Background: a folding drone's rear right arm carries one rotor and its motor. Origin under the rotor axis at the arm's underside; x outward along the arm, z up, mm.

- Hinge post: 3.8 diameter at its lower end, widening upward at 0.6° a side, at (−68.5, 6.2), in a body slot from z 2.8 to 9.9. Swing 104°.
- Friction ring: an O-ring 3.5 × 1 round the post, squeezed to 0.8 between the slot's floor and a seat in the cover. The seat's upper face, at z 4.67, bears on the arm, so the ring holds the root up against a shoulder on the post at z 9.73.
- A springy finger inboard of the hinge, its ridge 5.3 from the axis, is to be pushed back 0.6 at both ends of the swing.
- Motor: 7 × 16, axis at z 5.5, front face at x −10.4. It needs air.
- Upper rotor bush: 3 diameter, 2.5 long, top at z 12.3, with a 4 × 0.5 flange under it. Below it turns a 15.8 gear, its rim up to z 8.4 and its 3.6 hub up to z 9.3.
- A cover closes the arm from below, with screws at (−36, 0), (−59.5, 0), (0, ±9.7).
- Two 0.65 leads with a plug fitted run from motor to body through the hinge area.
- Lift 0.45 N at the rotor, plus crashes.
- 300,000 a year.

Lift bends the root with 0.45 × 69 = 31 N·mm, and crashes bend it more. The arm is therefore an upside-down ABS channel, moulded in one piece with its roof on top. Walls are 1 mm, rising to 1.6 mm in the neck from x −64 to −44 and in the root's roof, which carries the hinge sleeve.

Everything inside drops in from below. Two cradles and two end ribs place the motor, with 0.08 mm at each end, and eight vents lie above it. The bush presses into a boss in the pod's roof. Bosses and side lugs take the cover's screws.

Two 1.6 mm nubs on the root reach 5.9 mm from the hinge axis, which pushes the finger back 0.6 mm at either end. The leads leave through a curved slot only 3.5 mm from the axis, so they move only about 6 mm as the arm swings. A side slit lets them be laid in with their plug on.

The part in CadQuery (millimetres):

```python
"""Rear right arm."""

import math
import cadquery as cq

WALL = 1.0
SHELL_RIB = 1.1
RIB = 0.9
DRAFT = 1
RIB_DRAFT = 0.6
PILOT_D = 1.1
PILOT_DEPTH = 4.6
BOSS_D = 3.2
SINK_DEPTH = 1.2
RING_SQUEEZED = 0.8  # friction rings: O-rings of 1 mm cord, squeezed 20%
STOP_PLAY = 0.03


class Arm:
    def __init__(self, rotor, hinge, heading, fold, outside, inside, crease):
        self.rotor = rotor
        self.hinge = hinge
        self.heading = heading
        self.fold = fold
        self.outside = outside
        self.inside = inside
        self.crease = crease


ARM_W, ARM_H = 9.6, 11
ROOT_R, ROOT_BOTTOM, ROOT_TOP = 5.2, 3, 9.7
REAR = Arm(rotor=(83, -66), hinge=(19.3, -40), heading=-17, fold=104, outside=(-57, 14), inside=(-54.3, 12), crease=(-55.5, -49))
STEP_X = (-56, -52.5)  # the underside rises to the root here
CREASE_RUN, FACET_RUN, ARM_EDGE_R = 3.5, 14, 0.5
POD_R, RING_R, RING_TOP, DISH_R, DISH_Z = 9.4, 8.9, 14, 7.3, 12.3
POD_SLOT_R, POD_SLOT_W, POD_SLOT_ARC = 6.6, 1.2, 60
BEAK = [(4, -8), (8.8, -6.2), (12, -1.6), (12, 1.6), (8.8, 6.2), (4, 8)]
BEAK_TOP, BEAK_SLOPE = 4.5, 58
LUG_Y, LUG_D, LUG_TOP = 9.7, 3.6, 6
VENT_X, VENT_PITCH, VENT_ROWS, VENT_SIZE = -12, 4.2, 4.3, (2.8, 2.4)
COVER_PLAY = 0.1
PILOT_LEAD_IN = 0.25
NECK_X, NECK_WALL = (-64, -44), 1.6  # the arm's walls are thicker where it bends most
COVER_SCREWS = ((-36, 0), (-59.5, ROOT_BOTTOM))  # x, and the height of the underside there
POST_D = 3.8
POST_PLAY = 0.2
END_PLAY = 0.2
RING_SEAT = RING_SQUEEZED - END_PLAY - STOP_PLAY
SLEEVE_D, SLEEVE_Z = POST_D + 2, ROOT_BOTTOM + RING_SEAT + SHELL_RIB  # the arm's sleeve stands on the ring's seat and backs it
LEAD_SLOT_R, LEAD_SLOT_W, LEAD_SLOT_ARC = 3.5, 1.05, 36
NUB_D, NUB_R, NUB_H = 1.6, 5.1, 2  # detent nubs, which bend the finger 0.6
NUB_LEAD = 11  # degrees past the finger's ridge: at a stop the nub rests against the flank, without lash
MOTOR_D = 7
MOTOR_L = 16
MOTOR_NOSE_D = 2.5
MOTOR_X = -10.4
MOTOR_Z = 5.5
CRADLES_X = [VENT_X - VENT_PITCH * k for k in (0.5, 2.5)]
BUSH_D = 3
BUSH_L = 2.5
BUSH_BOSS_D = 5.4
BUSH_PRESS = 0.015
HIGH_BUSH_Z = DISH_Z - BUSH_L
FAR = 150


def sin(degrees):
    return math.sin(math.radians(degrees))


def cos(degrees):
    return math.cos(math.radians(degrees))


def tan(degrees):
    return math.tan(math.radians(degrees))


def polar(radius, degrees, centre=(0, 0)):
    return centre[0] + radius * cos(degrees), centre[1] + radius * sin(degrees)


def outline(points, z, inset=0.0):
    """A closed wire at height z, anticlockwise through corners (x, y) or like a belt round circles (x, y, radius; negative if hollow)."""
    ahead = [*points[1:], points[0]]
    if len(points[0]) == 2:
        normals = [cq.Vector(b[1] - a[1], a[0] - b[0], 0).normalized() for a, b in zip(points, ahead)]
        spots = [cq.Vector(*p, z) - (normals[k - 1] + normals[k]) * (inset / (1 + normals[k - 1].dot(normals[k]))) for k, p in enumerate(points)]
        return cq.Wire.makePolygon(spots, close=True)
    normals = [math.degrees(math.atan2(b[1] - a[1], b[0] - a[0]) - math.acos((a[2] - b[2]) / math.dist(a[:2], b[:2]))) for a, b in zip(points, ahead)]
    edges = []
    for k, (a, b) in enumerate(zip(points, ahead)):
        turn = (normals[k] - normals[k - 1]) % 360 - 360 * (a[2] < 0)
        arc = [cq.Vector(*polar(a[2] - inset, normals[k - 1] + turn * f, a), z) for f in (0, 0.5, 1)]
        edges += [cq.Edge.makeThreePointArc(*arc), cq.Edge.makeLine(arc[2], cq.Vector(*polar(b[2] - inset, normals[k], b), z))]
    return cq.Wire.assembleEdges(edges)


def tapered(points, z0, z1, draft=DRAFT, inset=0.0, true_at=None):
    """The outline drawn from z0 to z1, narrowing by the draft on the way; it has its size at z0 or at true_at."""
    slope = tan(draft) * math.copysign(1, z1 - z0)
    wires = [outline(points, z, inset + (z - (z0 if true_at is None else true_at)) * slope) for z in (z0, z1)]
    return cq.Workplane(obj=cq.Solid.makeLoft(wires, True))


def corners(x0, x1, y0, y1):
    return [(x0, y0), (x1, y0), (x1, y1), (x0, y1)]


def rib(x0, x1, y0, y1, root, tip):
    """A drafted rib that has its size at the tip."""
    return tapered(corners(x0, x1, y0, y1), root, tip, RIB_DRAFT, true_at=tip)


def boss(x, y, d, root, tip, draft=RIB_DRAFT):
    """A drafted round that has its diameter at the tip."""
    height = abs(tip - root)
    start, way = cq.Vector(x, y, root), cq.Vector(0, 0, math.copysign(1, tip - root))
    return cq.Workplane(obj=cq.Solid.makeCone(d / 2 + height * tan(draft), d / 2, height, start, way))


def pin(x, y, d, z0, z1):
    return cq.Workplane("XY", origin=(x, y, z0)).circle(d / 2).extrude(z1 - z0)


def through(a, b, c):
    """The upward plane through three points."""
    normal = (cq.Vector(*b) - cq.Vector(*a)).cross(cq.Vector(*c) - cq.Vector(*a))
    return cq.Plane(origin=a, normal=normal * math.copysign(1, normal.z))


def behind(plane, inset=0.0):
    """The block behind a plane."""
    return cq.Workplane(plane).workplane(offset=-inset).rect(2 * FAR, 2 * FAR).extrude(-FAR)


def hinge_of(arm):
    """The hinge in the right-hand arm's own frame."""
    x, y = arm.hinge[0] - arm.rotor[0], arm.hinge[1] - arm.rotor[1]
    return x * cos(arm.heading) + y * sin(arm.heading), y * cos(arm.heading) - x * sin(arm.heading)


def crank(arm):
    """The side of a right-hand arm toward which its root curves, and toward which it folds."""
    return math.copysign(1, arm.fold)


def arm_plan(arm):
    s, (out_x, out_r), (in_x, in_r) = crank(arm), arm.outside, arm.inside
    bends = [(in_x, s * (ARM_W / 2 + in_r), -in_r), (*hinge_of(arm), ROOT_R), (out_x, s * (out_r - ARM_W / 2), out_r)]
    return [(0, 0, ARM_W / 2), *(bends if s > 0 else bends[::-1])]


def arm_top(arm, inset=0.0):
    """All that lies under the long facet and the slanting crease by which an arm's top falls to the root."""
    y, (point, wide) = crank(arm) * (ARM_W / 2 - ARM_H * tan(DRAFT)), arm.crease
    facet = through((wide, y, ARM_H), (point + FACET_RUN, -y, ARM_H), (point, -y, ROOT_TOP + 0.2))
    ramp = through((wide, y, ARM_H), (wide - CREASE_RUN, y, ROOT_TOP), (point, -y, ROOT_TOP + 0.2))
    return behind(facet, inset).intersect(behind(ramp, inset))


def under_arm(rise=0.0):
    """All that lies under an arm's stepped underside, or under a face that much higher."""
    a, b = (x + rise * 0.4 for x in STEP_X)
    points = [(-FAR, ROOT_BOTTOM + rise), (a, ROOT_BOTTOM + rise), (b, rise), (FAR, rise), (FAR, -FAR), (-FAR, -FAR)]
    return cq.Workplane("XZ").polyline(points).close().extrude(FAR, both=True)


def arm_beam(arm, inset=0.0):
    root, beam = (tapered(arm_plan(arm), -2, top - inset, DRAFT, inset, true_at=0) for top in (ROOT_TOP, ARM_H))
    if not inset:
        root, beam = (bar.faces(">Z").edges().fillet(ARM_EDGE_R) for bar in (root, beam))
    return root.union(beam.intersect(arm_top(arm, inset)))


def arm_body(arm, inset=0.0):
    """The arm and its pod as a solid, carried on below the underside; with an inset, the room in it."""
    pod = boss(0, 0, 2 * (POD_R - inset - ARM_H * tan(DRAFT)), -2, ARM_H - inset, DRAFT)
    ring = boss(0, 0, 2 * (RING_R - 0.3 - inset), ARM_H - 2, DISH_Z - inset if inset else RING_TOP, 5)
    if not inset:
        ring = ring.faces(">Z").edges().fillet(ARM_EDGE_R)
    slope = cq.Plane(origin=(BEAK[2][0], 0, BEAK_TOP), normal=(sin(BEAK_SLOPE), 0, cos(BEAK_SLOPE)))
    beak = tapered(BEAK, -2, ARM_H - 0.5 - 1.2 * inset, DRAFT, inset, true_at=0).intersect(behind(slope, inset))
    return arm_beam(arm, inset).union(pod).union(ring).union(beak)


def ear_notches():
    return (
        cq.Workplane("XY", origin=(0, 0, -1))
        .rarray(1, 2 * POD_R + 1, 1, 2)
        .rect(LUG_D + 2 * COVER_PLAY, 5)
        .extrude(WALL + 1)
    )


def lead_angle(arm):
    """Where the motor leads leave the root, in the arm's frame: toward the body's middle at half of the swing."""
    return 180 - arm.heading - arm.fold / 2


def lead_slit(arm):
    """Through this the leads are laid into their slot from the side, with their plug on."""
    slit = tapered(corners(LEAD_SLOT_R, ROOT_R + 1.5, -LEAD_SLOT_W / 2, LEAD_SLOT_W / 2), 0, ROOT_TOP, true_at=ROOT_TOP)
    return slit.rotate((0, 0, 0), (0, 0, 1), lead_angle(arm)).translate((*hinge_of(arm), 0))


def lead_slot(arm):
    middle = lead_angle(arm)
    a, b = middle - LEAD_SLOT_ARC / 2, middle + LEAD_SLOT_ARC / 2
    inner, outer = LEAD_SLOT_R - LEAD_SLOT_W / 2, LEAD_SLOT_R + LEAD_SLOT_W / 2
    return (
        cq.Workplane("XY", origin=(*hinge_of(arm), ROOT_TOP))
        .moveTo(*polar(outer, a))
        .threePointArc(polar(outer, middle), polar(outer, b))
        .threePointArc(polar(LEAD_SLOT_W / 2, b + 90, polar(LEAD_SLOT_R, b)), polar(inner, b))
        .threePointArc(polar(inner, middle), polar(inner, a))
        .threePointArc(polar(LEAD_SLOT_W / 2, a - 90, polar(LEAD_SLOT_R, a)), polar(outer, a))
        .close()
        .extrude(-NECK_WALL)
    )


def pod_slot():
    inner, outer, half = POD_SLOT_R - POD_SLOT_W / 2, POD_SLOT_R + POD_SLOT_W / 2, POD_SLOT_ARC / 2
    return (
        cq.Workplane("XY", origin=(0, 0, DISH_Z))
        .moveTo(*polar(inner, -half))
        .lineTo(*polar(outer, -half))
        .threePointArc((outer, 0), polar(outer, half))
        .lineTo(*polar(inner, half))
        .threePointArc((inner, 0), polar(inner, -half))
        .close()
        .extrude(-WALL)
    )


def hinge_bore(arm):
    """It has the post's draft."""
    return boss(*hinge_of(arm), POST_D + POST_PLAY, ARM_H, SLEEVE_Z)


def arm_shell(arm):
    hinge = hinge_of(arm)
    shell = arm_body(arm)
    for angle, root in ((90, LUG_TOP - 1), (270, LUG_TOP - 1), (0, ARM_H - 3)):
        shell = shell.union(boss(*polar(RING_R - 0.2, angle), 1.7, root, ARM_H + 1))
    for s in (1, -1):  # for the cover's screws
        shell = shell.union(boss(0, s * LUG_Y, LUG_D - 0.1, WALL, LUG_TOP).faces(">Z").edges().fillet(ARM_EDGE_R))
    for angle in (180 - arm.heading - crank(arm) * NUB_LEAD, 180 - arm.heading - arm.fold + crank(arm) * NUB_LEAD):  # detent nubs
        shell = shell.union(boss(*polar(NUB_R, angle, hinge), NUB_D, ROOT_BOTTOM - 1, ROOT_BOTTOM + NUB_H))
    shell = shell.cut(arm_body(arm, WALL)).cut(under_arm()).cut(boss(0, 0, 2 * DISH_R, RING_TOP + 1, DISH_Z, 3))
    for s in (1, -1):
        shell = shell.cut(pin(0, s * (LUG_Y - 0.1), 2.1, LUG_TOP - 0.45, LUG_TOP).cut(pin(0, 0, 2 * (RING_R + 0.75), 0, ARM_H)))
    shell = shell.cut(ear_notches()).cut(boss(0, 0, 2 * (POD_R - WALL - 0.1), 0, PILOT_LEAD_IN + 0.1, 45))

    neck = arm_beam(arm, WALL / 2).intersect(tapered(corners(*NECK_X, -20, 20), ARM_H, 0, 3))
    shell = shell.union(neck.cut(arm_beam(arm, NECK_WALL)).cut(under_arm(WALL + COVER_PLAY)))
    root_roof = cq.Workplane("XY", origin=(COVER_SCREWS[1][0] - FAR, 0, ROOT_TOP - NECK_WALL)).box(
        FAR, 2 * FAR, ARM_H - ROOT_TOP + NECK_WALL, centered=(False, True, False)
    )
    shell = shell.union(arm_beam(arm, WALL / 2).intersect(root_roof))  # the root's roof carries the sleeve and is as thick as the neck

    # Bush seat, motor cradles and stops, screw bosses and the hinge's sleeve
    roof, half = ARM_H - WALL / 2, ARM_W / 2 - 0.7
    shell = shell.union(boss(0, 0, BUSH_BOSS_D, DISH_Z - WALL / 2, HIGH_BUSH_Z))
    shell = shell.union(boss(*hinge, SLEEVE_D, ROOT_TOP - WALL / 2, SLEEVE_Z))
    can = cq.Workplane("YZ", origin=(MOTOR_X, 0, MOTOR_Z)).circle(MOTOR_D / 2).extrude(-MOTOR_L)
    for x in CRADLES_X:
        shell = shell.union(rib(x - RIB / 2, x + RIB / 2, -half, half, roof, MOTOR_Z + 0.8).cut(can))
    shell = shell.union(rib(MOTOR_X + 0.08, MOTOR_X + 0.08 + RIB, -half, half, roof, MOTOR_Z + MOTOR_NOSE_D / 2 + 0.2))
    shell = shell.union(rib(MOTOR_X - MOTOR_L - 0.08 - RIB, MOTOR_X - MOTOR_L - 0.08, -half, half, roof, MOTOR_Z + 1.8))
    for x, z in COVER_SCREWS:
        shell = shell.union(boss(x, 0, BOSS_D, (ROOT_TOP if z else ARM_H) - WALL / 2, z + SINK_DEPTH + WALL))
    pilots = [pin(x, 0, PILOT_D, z, z + SINK_DEPTH + PILOT_DEPTH) for x, z in COVER_SCREWS] + [pin(0, s * LUG_Y, PILOT_D, 0, PILOT_DEPTH) for s in (1, -1)]
    for bore in [*pilots, pin(0, 0, BUSH_D - BUSH_PRESS, MOTOR_Z, RING_TOP), hinge_bore(arm)]:
        shell = shell.cut(bore)

    # Vents over the motor, slots in the pod's dish, and the leads' way out of the root
    vents = (
        cq.Workplane("XY", origin=(VENT_X - 1.5 * VENT_PITCH, 0, ARM_H))
        .rarray(VENT_PITCH, VENT_ROWS, 4, 2)
        .slot2D(*VENT_SIZE)
        .extrude(-WALL)
    )
    shell = shell.cut(vents)
    for angle in (0, 120, 240):
        shell = shell.cut(pod_slot().rotate((0, 0, 0), (0, 0, 1), angle))
    return shell.cut(lead_slot(arm)).cut(lead_slit(arm))


result = arm_shell(REAR)
```
